Job: carry 0.12 N m from an aluminium wheel to the next gear of a servo, running on a fixed, hardened pin of 2.015 diameter.

Heights from the top of the fixed boss below, z = 0, where it may run:
- Its own wheel has a toothed socket from z 0.05 to 2.55: 12 teeth, module 0.4, 20°, shift +0.3, thinned 0.03, 5.09 across the tips and 4.1 at the root circle.
- The driven gear lies from z 3.4 to 5.4, axis 9.0 away: 33 teeth, module 0.4, shift -0.45, thinned 0.02.
- A fixed bush begins at z 5.5. Leave at least 0.1 there for scatter in the case.

The pair must not wobble: the wheel has no other support. It runs greased, at up to about 2,000 rpm. Yearly need: 20,000.

Wobble decides the length. The pinion fills the room from boss to bush, 5.3 long with 0.15 left above, so a 2.025 bore on the 2.015 pin lets it tilt by only 0.01 / 5.3 = 0.002 rad.

It has 12 teeth at module 0.4 along its whole length. A shift of +0.3 avoids undercut at so few teeth. Over the lowest 2.5 the tips are turned down from 5.84 to 5.1, and these teeth press into the wheel's socket, where their form carries the torque. The step seats on the wheel.

At 0.12 N m the tooth force is 50 N, and over about 1.8 of shared width the root sees roughly 230 MPa. 42CrMo4, bought hardened and tempered, bears that easily. It is turned, reamed and hobbed with no heat treatment afterwards, so the bore keeps its size.

The model, in CadQuery:

```python
"""Second pinion. z = 0 at its lower end, 0.05 above the boss.

WHEEL_Z, DRUM_TOP, TOP_BUSH_Z and PINION_2_Z count from the case's underside, 28.7 below the boss's top.
"""

from math import acos, cos, pi, radians, sin, tan
import cadquery as cq

EASE = 0.15  # seams and small lead-ins
STAGES = [(0.3, 12, 48, 0.025),
          (0.3, 16, 44, 0.025), (0.4, 12, 33, 0.02), (0.4, 14, 40, 0.02)]
PINION_SHIFT, PRESSURE = 0.3, 20  # pinions are shifted out
END_PLAY = 0.05  # at each thrust face
CASE_PLAY = 0.15  # over the output and over gear 2, for the mouldings' scatter
WHEEL_Z = [24.45, 26.85, 32.1, 28.35]  # underside of each wheel's teeth
WHEEL_T = [1, 1.2, 2, 3.4]
SPIGOT_D = {1: 4.9, 2: 5.1, 3: 5.9}  # each pinion's teeth are turned down to key it in its wheel
THRUST_D, THRUST_H = 3.2, 0.15  # collars keep the teeth of pinions 1 and 3 off each other
DRUM_ROOF = 2.5
DRUM_TOP = 31.25
DECK_BUSH_BORE = 2
PIN_D = DECK_BUSH_BORE + 0.015  # the pin is ground
PIN_BORE = PIN_D + 0.01
TOP_BUSH_Z = WHEEL_Z[2] + WHEEL_T[2] + 2 * END_PLAY
PINION_1_L = 3.75
PINION_2_Z = DRUM_TOP - DRUM_ROOF
PINION_2_L = TOP_BUSH_Z - CASE_PLAY - PINION_2_Z
PINION_3_L = WHEEL_Z[2] + WHEEL_T[2] - (WHEEL_Z[0] + PINION_1_L + END_PLAY)


def turned(profile):
    """A solid of revolution about z through (radius, z) points."""
    return cq.Workplane("XZ").polyline(profile).close().revolve(360, (0, 0, 0), (0, 1, 0))


def gear_data(stage):
    """Module, teeth, shift and backlash of a stage's pinion."""
    module, pinion, _, backlash = STAGES[stage]
    return module, pinion, PINION_SHIFT, backlash


def tip_d(stage):
    module, teeth, shift, _ = gear_data(stage)
    return module * (teeth + 2 + 2 * shift)


def toothed(module, teeth, shift, backlash, tip):
    """Outline of involute teeth, the first on +x, with radial flanks below the base circle."""
    pitch, angle = module * teeth / 2, radians(PRESSURE)
    base = pitch * cos(angle)
    root = pitch - module * (1.25 - shift)
    middle = base + 0.45 * (tip - base)

    def involute(a):
        return tan(a) - a

    def half(r):
        """Half the angle that a tooth spans at radius r."""
        thickness = module * (pi / 2 + 2 * shift * tan(angle)) - backlash
        return thickness / (2 * pitch) + involute(angle) - involute(acos(min(base / r, 1)))

    def polar(r, a):
        return r * cos(a), r * sin(a)

    outline = cq.Workplane("XY").moveTo(*polar(root, -half(root)))
    for i in range(teeth):
        a = 2 * pi * i / teeth
        following = 2 * pi * (i + 1) / teeth
        outline = (
            outline
            .lineTo(*polar(base, a - half(base)))
            .threePointArc(polar(middle, a - half(middle)), polar(tip, a - half(tip)))
            .threePointArc(polar(tip, a), polar(tip, a + half(tip)))
            .threePointArc(polar(middle, a + half(middle)), polar(base, a + half(base)))
            .lineTo(*polar(root, a + half(root)))
            .threePointArc(polar(root, (a + following) / 2), polar(root, following - half(root)))
        )
    return outline.close()


def pinion_profile(gear, spigot_l, length, collar_h):
    """The turned blank as (radius, z), spigot down."""
    r, spigot, tip = PIN_BORE / 2, SPIGOT_D[gear] / 2, tip_d(gear) / 2
    teeth_end = length - collar_h
    collar = [(THRUST_D / 2, teeth_end), (THRUST_D / 2, length)] if collar_h else []
    return [(r, 0), (spigot - EASE, 0), (spigot, EASE), (spigot, spigot_l), (tip, spigot_l), (tip, teeth_end - EASE), (tip - EASE, teeth_end), *collar, (r + EASE, length), (r, length - EASE)]


PINION_SIZES = {1: (WHEEL_T[0], PINION_1_L, THRUST_H), 2: (DRUM_ROOF, PINION_2_L, 0), 3: (WHEEL_T[2], PINION_3_L, THRUST_H)}
gear = 2

result = (
    toothed(*gear_data(gear), tip=tip_d(gear) / 2 + 0.02)
    .extrude(PINION_SIZES[gear][1])
    .intersect(turned(pinion_profile(gear, *PINION_SIZES[gear])))
)
```
